Two of these sit in each welding robot, 1,600 a year, and join a small servo motor at right angles to a flat gear unit. Measure from the gear unit's outer face and axis. Its rim is Ø74 mm and 6 mm thick, held to the casting behind it by eight M3 screws on Ø67 mm, the first at 22.5° from the motor's direction. A greased bevel pair of module 1 turns inside, with 18 and 22 teeth, either of them on the motor; the shafts cross 13 mm above the face. The motor is 40 mm square, with a Ø30 x 2.5 mm pilot, four M3 screws on a Ø45 mm circle, at its corners, and a shaft that reaches 25 mm. The pocket is 82 mm wide round the axis. Its floor lies 8 mm below the face and its cover 34 mm above. Under the rim the floor rises to a Ø76 mm seat, 6 mm below the face.

The case must hold two shafts square to each other and keep the grease in. It is milled from 6061 bar in three set-ups, without a casting pattern. The two pilots are bored in different set-ups, so the finished Ø74.03 mm bore and its face must locate the case while the motor's pilot is cut.

A skirt with a Ø74.03 mm bore centres it on the gear unit's rim. It is 5.7 mm deep, so it stops 0.3 mm short of the casting and the case bears on the face. The nose ends 45 mm from the axis, 8 mm outside the rim, because the motor hangs 7 mm below the face. The two lower motor threads lie below the face as well, so the foot runs out to the nose at full depth.

Inside, a Ø28 mm room, 26 mm high, and a Ø24 mm way clear both gear pairs, so one case fits either. Two of the gear unit's screws lie under the nose and get recesses for their heads. The other six hold case and gear unit together. The body is 33 mm high, 1 mm under the cover.

Dry faces would let grease creep out, so both get a thin film of anaerobic liquid gasket at assembly: the gear unit's inside the ring of screws, the nose round the motor's pilot. It lets metal bear on metal, so the gears stay in mesh as bored. The motor's buyer is asked to order it with a shaft seal that stands out no further than the 2.5 mm pilot; without one, grease creeps along the shaft into the motor's brake.

The part in OpenSCAD (millimetres):

```openscad
// Wrist gear case.

$fn = 192;

slip = 0.03;  // clearance on the gear unit's rim, added to the skirt's bore
lead = 0.5;   // lead-in chamfer
eps = 0.1;

screw = 3;
screw_pitch = 0.5;
screw_hole = 3.6;  // ISO 273 coarse, where a pilot locates the piece
screw_head = 5.5;  // ISO 4762

// Wrist motor
motor_pcd = 45;
motor_pilot = 30;
motor_pilot_h = 2.5;

// Gear unit, size 17
wave_od = 74;
wave_pcd = 67;
wave_n = 8;

// Gear case
r = 39.5;
skirt = 5.7;
t = 4;
w = 41;
high = 33;
axis = 13;
nose = 45;
corner = 2;
room = 28;
room_h = 26;
way = 24;
tap = 7;

// Places the children on a pitch circle, at the chosen ones of n even steps.
module ring(pcd, n, start, chosen) {
    for (k = chosen) {
        angle = start + 360 * k / n;
        translate([pcd / 2 * cos(angle), pcd / 2 * sin(angle), 0])
            children();
    }
}

// A taut band round the barrel and the two corners of the nose.
module band(barrel_r) {
    hull() {
        circle(barrel_r);
        for (side = [-1, 1])
            translate([nose - corner, side * (w / 2 - corner)])
                circle(corner);
    }
}

// A stepped bore down from z = 0, with a lead-in at its mouth.
module bore(d, depth, inner_d, inner_depth) {
    rotate_extrude()
        polygon([
            [0, eps],
            [d / 2 + lead, eps],
            [d / 2 + lead, 0],
            [d / 2, -lead],
            [d / 2, -depth],
            [inner_d / 2, -depth],
            [inner_d / 2, -inner_depth],
            [0, -inner_depth]
        ]);
}

// A blind tapped hole down from z = 0, drilled three pitches deeper than its thread.
module tapped(d, depth, pitch) {
    drill = d - pitch;
    drilled = depth + 3 * pitch;
    rotate_extrude()
        polygon([
            [0, eps],
            [d / 2, eps],
            [d / 2, -depth],
            [drill / 2, -depth],
            [drill / 2, -drilled],
            [0, -drilled - drill / 2 * tan(20)]
        ]);
}

// Anaerobic liquid gasket, which isn't drawn, seals the gear unit's face and the nose; the motor must be ordered with a shaft seal
module gear_case_cuts() {
    // reducer pilot and gear room
    translate([0, 0, -skirt])
        rotate([180, 0, 0])
            bore(wave_od + slip, skirt, room, skirt + room_h);

    // screws
    ring(wave_pcd, wave_n, 180 / wave_n, [1 : wave_n - 2])
        translate([0, 0, -eps])
            cylinder(d = screw_hole, h = t + 2 * eps);

    // room for screw heads
    ring(wave_pcd, wave_n, 180 / wave_n, [0, wave_n - 1])
        translate([0, 0, -eps])
            cylinder(d = screw_head + 1, h = screw + 0.5 + eps);

    translate([nose, 0, axis])
        rotate([90, 0, 90]) {
            // motor pilot and pinion way
            bore(motor_pilot, motor_pilot_h + 0.5, way, nose - 5);

            // motor screws
            ring(motor_pcd, 4, 45, [0 : 3])
                tapped(screw, tap, screw_pitch);
        }
}

module wrist_gear_case() {
    difference() {
        union() {
            translate([0, 0, -skirt])
                linear_extrude(skirt + t)
                    band(r);
            linear_extrude(high)
                band(w / 2 + 0.5);
        }
        gear_case_cuts();
    }
}

wrist_gear_case();
```
